In a drone's camera gimbal, this link turns with the yaw motor and carries the roll motor. Datum: yaw axis and the yaw motor's flange face; distances are down and rearward.

Yaw side: bond in a magnet ring 19.4 mm across, 3.0 to 7.4 down, and a 3.98 mm shaft that ends 10.4 down. The motor's bearing ends at 8.0. The rotor turns in a 23.8 mm opening of a plate whose underside is 7.1 down; the arm passes beneath. A rib under the plate, 12.2 to 14 mm from the yaw axis and reaching 8.4 down, spans 40° to each side of dead ahead. The arm must meet it a little past ±100° of yaw.

Roll side: axis 38.9 down, pointing forward. The motor's flange, 19.4 mm across and 1.5 thick with a flat 8.9 below its axis, has its rear face 23.4 behind the yaw axis. Stop the next link a little past ±45°; its crossbar, 13 mm high, swings 7.4 to 10.5 mm in front of that face. To the right of the roll axis, the same link carries a motor housing 28 mm across, 22 to 27.5 mm out, and its 26 mm cap, which reaches 30.5 mm out; both are centred 5 mm ahead of the yaw axis. Behind the roll motor's flange lies its Hall board, 19.3 mm across and 0.8 thick with a flat 8.85 below the axis. A cap closes the seat, with its rim 2.2 mm behind the flange and a spigot 19.46 mm across and 1 mm long.

About 60 g hangs on it, centred 3 mm behind the yaw axis. A 1.5 m/s landing loads that with some 170 N downward. 100,000 a year.

Play or flex here shows in the picture, and the shape joins two cups at right angles. Die-cast A380 gives both, with only the shaft hole reamed, to 4.02 mm.

The casting parts on its middle plane, so the arm is symmetrical and tapers by 2° to each side. Slides form the yaw cup and the roll seat. The cup is 22.6 mm across, which leaves 0.6 mm to its opening. The roll seat has a flat that clocks the motor.

The arm runs back from the cup's edge and then down, 12 mm wide. Its top, 7.7 mm down, passes 0.6 mm under the plate and meets the rib at about 110° of yaw. At 170 N, the upper knee (2.9 mm thick in the middle and 2.5 at its sides, so 13.5 mm³ of section modulus, 11 mm from the load) sees 1,870/13.5 ≈ 139 MPa. The rear leg (3.8 and 3.4 mm, 24.4 mm³, 20 mm) sees 3,400/24.4 ≈ 139 MPa, and the slope between them no more. With 0.4 mm less metal, knee and leg would see 193 and 177 MPa, over the alloy's yield of about 160 MPa. Even so there is little reserve, and a landing test must decide whether the arm needs still more.

A 5.6 mm wide finger above the roll axis meets the crossbar as the stop, at 45.8°. A 3 mm wide one would do so only at about 51°. When the link's right side rises, its motor cap nears the yaw cup's lower edge. Rounded to 1.6 mm, that edge would be struck at about 46°, too close behind the stop; it is rounded to 3 mm, which keeps the link clear of it to nearly 47°.

The model, in FreeCAD:

```python
"""Yaw arm. The origin is the aircraft's, with y rearward and z up: the brief's datum lies at y = -60, z = 110.4."""

import math
import FreeCAD as App
import Part
from FreeCAD import Vector

HALL_T = 0.8
YAW_Y = -60
YAW_Z = 110.4
CAMERA_Y = -65
CAMERA_Z = 71.5
ROLL_BACK = 28.4
HUB_D, HUB_FLAT, HUB_FLANGE, HUB_LENGTH, SEAT_D, SEAT_LIP = 19.4, 8.9, 1.5, 8, 19.5, 2.5  # the flat clocks hub and Hall board in their seat
CUP_D, CUP_RIM, CUP_STEP, CUP_FLOOR, CUP_BACK = 22.6, 2.9, 7.4, 8.6, 10.4
ROLL_STOP = (2.8, 12.1, 15)  # half width, bottom and top above the axis


def cos(a):
    return math.cos(math.radians(a))


def tan(a):
    return math.tan(math.radians(a))


ALONG_X = App.Placement(Vector(0, 0, 0), App.Rotation(Vector(1, 1, 1), 120))  # outline in (y, z), height x


def corners(points):
    """Each corner of a closed outline with the directions in and out and its radius."""
    spots = [Vector(p[0], p[1], 0) for p in points]
    for k, p in enumerate(points):
        here = spots[k]
        yield here, (here - spots[k - 1]).normalize(), (spots[(k + 1) % len(spots)] - here).normalize(), p[2] if len(p) > 2 else 0


def inset(points, by):
    """The outline moved inward, its corner radii with it."""
    turn = math.copysign(1, sum(a[0] * b[1] - a[1] * b[0] for a, b in zip(points, [*points[1:], points[0]])))
    moved = []
    for here, a, b, r in corners(points):
        spot = here + Vector(-a.y - b.y, a.x + b.x, 0) * (turn * by / (1 + a.dot(b)))
        moved.append((spot.x, spot.y, max(r - by * turn * math.copysign(1, a.cross(b).z), 0.2) if r else 0))
    return moved


def outline(points, z=0.0):
    """A closed wire through (x, y) or (x, y, corner radius)."""
    bends, up = [], Vector(0, 0, z)
    for here, a, b, r in corners(points):
        half = math.degrees(a.getAngle(b)) / 2
        back = r * tan(half)
        middle = here + (b - a).normalize() * (r / cos(half) - r) + up if back > 1e-6 else None
        bends.append((here - a * back + up, middle, here + b * back + up))
    edges = []
    for (start, middle, end), following in zip(bends, [*bends[1:], bends[0]]):
        if middle is not None:
            edges.append(Part.Arc(start, middle, end).toShape())
        if (following[0] - end).Length > 1e-6:
            edges.append(Part.LineSegment(end, following[0]).toShape())
    return Part.Wire(edges)


def prism(points, z0, z1, draft):
    """The outline at z0, drawn to z1 and narrowing on the way by the draft angle."""
    narrowed = inset(points, abs(z1 - z0) * tan(draft))
    return Part.makeLoft([outline(points, z0), outline(narrowed, z1)], True, True)


def turned(profile, at):
    """A profile of (r, z) or (r, z, corner radius), revolved about the plane's normal."""
    face = Part.Face(outline(profile)).rotated(Vector(0, 0, 0), Vector(1, 0, 0), 90)
    solid = face.revolve(Vector(0, 0, 0), Vector(0, 0, 1), 360)
    return solid.transformed(at.toMatrix())


def paired(solid, at):
    """A feature of the left side and its twin on the right."""
    twin = solid.mirror(Vector(0, 0, 0), Vector(0, 0, 1))
    return [solid.transformed(at.toMatrix()), twin.transformed(at.toMatrix())]


CAMERA_AT = App.Placement(Vector(0, CAMERA_Y, CAMERA_Z), App.Rotation())
YAW = App.Placement(Vector(0, YAW_Y, YAW_Z), App.Rotation(Vector(1, 0, 0), 180))
ROLL = App.Placement(Vector(0, ROLL_BACK, 0), App.Rotation(Vector(1, 0, 0), 90))  # from the camera's centre
ROLL_ON_ARM = CAMERA_AT * ROLL
ROLL_RING = 2.2
SHAFT_HOLE = 4.02


def rotor_room(at):
    """The inside of a rotor cup: a seat for the magnet ring and a nose that bears on the inner ring."""
    r = SEAT_D / 2
    return turned([(0, CUP_RIM - 0.3), (r + 0.3, CUP_RIM - 0.3), (r + 0.05, CUP_RIM + 0.3), (r - 0.02, CUP_STEP), (8.6, CUP_STEP), (8.4, CUP_FLOOR), (2.95, CUP_FLOOR), (2.6, HUB_LENGTH), (0, HUB_LENGTH)], at)


def past_flat(gap, z0, z1, at):
    """All that lies beyond a gimbal hub's flat."""
    box = Part.makeBox(2 * HUB_D, HUB_D - HUB_FLAT - gap, z1 - z0, Vector(-HUB_D, -HUB_D, z0))
    return box.transformed(at.toMatrix())


def stator_seat(at, back):
    """A counterbore with a flat for the hub's flange and the Hall board, and the lip that they stop on."""
    r = SEAT_D / 2
    seat = turned([(0, -back - 0.3), (r + 0.3, -back - 0.3), (r + 0.05, -back + 0.3), (r - 0.02, HUB_FLANGE), (8.7, HUB_FLANGE), (8.65, SEAT_LIP + 0.2), (0, SEAT_LIP + 0.2)], at)
    return seat.cut(past_flat(0.05, -min(back, HALL_T + 0.1), HUB_FLANGE, at))


def make_yaw_arm():
    """The yaw rotor's cup, and the arm that reaches down behind the camera to the roll motor."""
    cup, back, top = YAW_Z - CUP_BACK, CAMERA_Y + ROLL_BACK, CAMERA_Z + 10
    side = [(YAW_Y + 9.9, cup + 2.7), (-45.5, cup + 2.7, 5), (back + 1.4, cup - 7, 7), (back + 1.4, top), (back - SEAT_LIP + 0.1, top), (back - SEAT_LIP + 0.1, cup - 8.6, 4), (-46.8, cup - 0.2, 2), (YAW_Y + 6, cup + 0.2), (YAW_Y + 6, cup + 1.4)]
    part = turned([(0, CUP_RIM), (CUP_D / 2, CUP_RIM), (CUP_D / 2, CUP_BACK - 0.5, 3), (3, CUP_BACK), (0, CUP_BACK)], YAW)
    ring = turned([(0, -ROLL_RING), (CUP_D / 2 + 0.2, -ROLL_RING), (CUP_D / 2 + 0.2, SEAT_LIP - 0.45), (9.2, SEAT_LIP), (0, SEAT_LIP)], ROLL_ON_ARM)
    arm = paired(prism(side, 0, 6, 2), ALONG_X)
    half, low, high = ROLL_STOP  # the next link's crossbar meets this finger at 45.8° of roll, before its motor cap can reach the yaw cup
    finger = paired(prism([(back - 9.6, CAMERA_Z + low), (back - 1, CAMERA_Z + low), (back - 1, CAMERA_Z + high + 2), (back - 9.6, CAMERA_Z + high)], 0, half, 2), ALONG_X)
    part = part.multiFuse([ring, *arm, *finger]).removeSplitter()
    shaft_hole = Part.makeCylinder(SHAFT_HOLE / 2, 4, Vector(0, YAW_Y, YAW_Z - 11))
    for room in (rotor_room(YAW), stator_seat(ROLL_ON_ARM, ROLL_RING), shaft_hole):
        part = part.cut(room)
    return part.removeSplitter()


result = make_yaw_arm()
Part.show(result)
```
